Metal hooks on clip-on sunglasses would scratch the spectacles they grip. Each hook needs a soft cover that also keeps the two pairs of lenses apart.

- The hook's wire is 1.3 x 0.7 mm with edges rounded to 0.15 mm. From its heel, the datum, it runs straight for 4 mm to a corner, turns 65° inward on a 1.3 mm centreline radius, and ends 1.5 mm past the corner.
- In front of the heel the wire steps inward, which can back the cover up.
- The spectacles' rim lies against the hook's inner side and is 1.6 to 2 mm deep. Its front must be stopped about 0.7 mm behind the heel.
- No metal may show from the heel to the end.
- Grip: an estimated 1.3 N per hook.
- It must stay on without glue and be replaceable by hand.
- Skin contact, sweat, sun cream, hot cars.
- 120,000 a year, four per product.

Silicone suits skin, heat and sweat, and it stretches enough to be moulded round a bent core and stripped off. That allows a closed end, so the wire's cut tip is covered too.

The bore follows the hook's bend and is 1.2 x 0.6 mm, which is 0.1 mm smaller than the wire each way. That stretch and the 65° bend hold the sleeve without glue, and it can still be pulled off. The wall is an even 0.4 mm, and the closed end is rounded by the same amount.

At the heel, a collar 0.7 mm long and 2.2 mm wide stands 0.6 mm proud on the inner side. The spectacles' rim stops against it, and the step in the wire keeps the collar from being pushed forward. From the collar to the turned-in tip there is about 3 mm, so a 2 mm rim drops in easily. Even a 2 mm rim will have some play front to back, which only friction takes up.

CAD program (CadQuery, mm):

```python
"""Sleeve."""

import math

import cadquery as cq

HOOK_W = 1.3
HOOK_T = 0.7
HOOK_EDGE_R = 0.15
HOOK_SHANK, HOOK_TIP, HOOK_BEND, HOOK_R = 4, 1.5, 65, 1.3  # the throat takes a metal spectacle rim up to 3 deep
SLEEVE_WALL, COLLAR_W = 0.4, 2.2
SLEEVE_GRIP = 0.05  # a side
COLLAR_L, COLLAR_H = 0.7, 1.6  # the spectacles' rim stops against it, with the two pairs of lenses 2 apart
BORE_W, BORE_H, BORE_R = HOOK_W - 2 * SLEEVE_GRIP, HOOK_T - 2 * SLEEVE_GRIP, HOOK_EDGE_R - SLEEVE_GRIP


def past_knee(distance):
    """The point (y, z) on the hook's centre line, a distance past its knee."""
    bend = math.radians(HOOK_BEND)
    return HOOK_SHANK + distance * math.cos(bend), -distance * math.sin(bend)


def sleeve_form(wall):
    """The sleeve's bore, from the hook's heel to its tip, grown by a wall."""
    setback = HOOK_R * math.tan(math.radians(HOOK_BEND / 2))
    path = (
        cq.Workplane("YZ")
        .moveTo(0, 0)
        .lineTo(HOOK_SHANK - setback, 0)
        .tangentArcPoint(past_knee(setback), relative=False)
        .lineTo(*past_knee(HOOK_TIP + wall))
    )
    profile = cq.Sketch().rect(BORE_W + 2 * wall, BORE_H + 2 * wall).vertices().fillet(BORE_R + wall).reset()
    return cq.Workplane("XZ").placeSketch(profile).sweep(path)


collar = (
    cq.Workplane("XY")
    .box(COLLAR_W, COLLAR_L, COLLAR_H, centered=(True, False, True))
    .edges("|Y")
    .fillet(SLEEVE_WALL)
    .translate((0, 0, (BORE_H - COLLAR_H) / 2))
)

sleeve = (
    sleeve_form(SLEEVE_WALL)
    .faces("<Z")
    .edges()
    .fillet(SLEEVE_WALL)
    .union(collar)
    .cut(sleeve_form(0))
)

result = sleeve
```
